- Closes the underside of an upholstered bench pad.
- Datum: centre of the plywood board's underside, 292 x 580 mm with 42 mm corner radii.
- The cover's hem folds 20 mm in under the board and is stapled through this piece, 11 mm from the board's edge.
- Two steel straps, each 200 x 50 mm, press against it, centred 194 mm in front of the datum and 136 mm behind it.
- In each strap two M8 screws pass up into nuts in the board, 85 mm to each side. The nuts need 10 mm holes.
- Seen only when the bench is tipped up. 10,000 a year.

Bare plywood would show below, and the steel straps would rub on it. A sheet of 1 mm nonwoven cloth covers both needs cheaply: it doesn't fray when cut, so it needs no hem of its own.

It takes the board's full outline, 292 x 580 mm with 42 mm corners. Its edge then disappears under the folded cover, and the staples that hold the cover hold the backing too, so it needs no fixing of its own.

Four 10 mm holes match those in the board, so the screws can't catch and wind up the cloth. A steel-rule die cuts outline and holes in one stroke.

The cloth also lies between the straps and the board. It is thin enough to squeeze firm when the screws are tightened.

The part in OpenSCAD (millimetres):

```openscad
// Backing.

$fn = 96;

SIDES = [-1, 1];
STRAP_YS = [545, 875];
STRAP_SCREW_X = 85;
BOARD_W = 292;
BOARD_L = 580;
BOARD_R = 42;
BOARD_Y = 739;
BACKING_T = 1;
PAD_SCREWS = [for (y = STRAP_YS, s = SIDES) [s * STRAP_SCREW_X, y - BOARD_Y]];
TEE_HOLE = 10;

module backing() {
    translate([0, 0, -BACKING_T])
        linear_extrude(height = BACKING_T)
            difference() {
                offset(r = BOARD_R, $fn = 192)
                    square([BOARD_W - 2 * BOARD_R, BOARD_L - 2 * BOARD_R], center = true);
                for (p = PAD_SCREWS)
                    translate(p)
                        circle(d = TEE_HOLE);
            }
}

backing();
```
